The upper run of a model tank's track needs a roller under its outer half, and this post holds it out from the hull. All distances count outward from a cast boss, 6.5 mm across, with an M3 hole on the roller's axis. The roller has a 4.03 mm bore, is 8 mm long and runs from about 20 to 28 mm. The track's guide horns, 2.6 mm wide, pass above the axis at 14.5 mm and may wander 1.2 mm to either side; their tips come down to 3.0 mm from the axis. An M2.5 screw with a 5 mm head keeps the roller on. Load on the roller is 5 N at 530 rpm. It must be tightened from outside with a plain hand tool. 12,000 a year, in dust.

The horns decide the shape. A 5.3 mm post would pass them with only 0.35 mm to spare, so I neck it to 3 mm from 11.5 to 17.5 mm, which gives 1.5 mm. At the neck's inner end 5 N x 12.7 mm bends it with 24 MPa, so the thin place costs nothing in strength.

Turning from 5.5 mm hexagon bar leaves 10 mm of hexagon at the foot for a spanner, without milling. Free-cutting steel suits the many diameters.

The journal is 3.97 mm across and 8.3 mm long, so the roller has 0.06 mm of running play and 0.3 mm endways once the M2.5 screw is tight. The M3 stud is 6.5 mm long. A relief of 2.3 mm behind it lets the foot seat flat on the boss. There 5 N gives about 100 MPa. The post is zinc plated.

The part in CadQuery (millimetres):

```python
"""Roller post. It stands on z = 0, with its stud below."""

import math

import cadquery as cq

LEAD_IN = 0.3  # the chamfer at the ends of the journal and the stud
ROLLER_W = 8
ROLLER_POST = 20
POST_HEX, POST_NECK, POST_COLLAR, POST_JOURNAL = (5.5, 10), (3, 11.5, 17.5), 5.3, 3.97  # the guide horns pass 1.5 over the neck
POST_STUD, POST_RELIEF, POST_THREAD = 6.5, (2.3, 1.5), (2.5, 0.45, 5.8)
AXLE_THREAD = 3


def turned(points, z=0):
    """A solid of revolution about z through (radius, z) points."""
    return cq.Workplane("XZ", origin=(0, 0, z)).polyline(points).close().revolve(360, (0, 0, 0), (0, 1, 0))


def tapped(d, pitch, depth, z):
    """A blind thread from z down, with the drilled hole and its point below it."""
    core, bottom = (d - pitch) / 2, -depth - 1.6 * pitch
    return turned([(0, 0.5), (d / 2, 0.5), (d / 2, -depth), (core, -depth), (core, bottom), (0, bottom - 0.6 * core)], z)


ROLLER_AXLE_L = ROLLER_W + 0.3


def post_profile():
    """The roller post from its outer end to its hexagon: journal, collar and neck."""
    journal, collar, (neck, start, end), top = POST_JOURNAL / 2, POST_COLLAR / 2, POST_NECK, ROLLER_POST + ROLLER_AXLE_L
    return [(journal - LEAD_IN, top), (journal, top - LEAD_IN), (journal, ROLLER_POST), (collar, ROLLER_POST), (collar, end + 1.5), (neck / 2, end), (neck / 2, start), (collar, POST_HEX[1])]


stud, (relief, wide) = AXLE_THREAD / 2, POST_RELIEF
foot = [(POST_COLLAR / 2, 0), (relief / 2, 0), (relief / 2, -wide), (stud, -wide), (stud, LEAD_IN - POST_STUD), (stud - LEAD_IN, -POST_STUD), (0, -POST_STUD)]
hexagon = cq.Workplane("XY").polygon(6, POST_HEX[0] / math.cos(math.pi / 6)).extrude(POST_HEX[1])
post = (
    turned([(0, ROLLER_POST + ROLLER_AXLE_L), *post_profile(), *foot])
    .union(hexagon)
    .cut(tapped(*POST_THREAD, ROLLER_POST + ROLLER_AXLE_L))
)

result = post
```
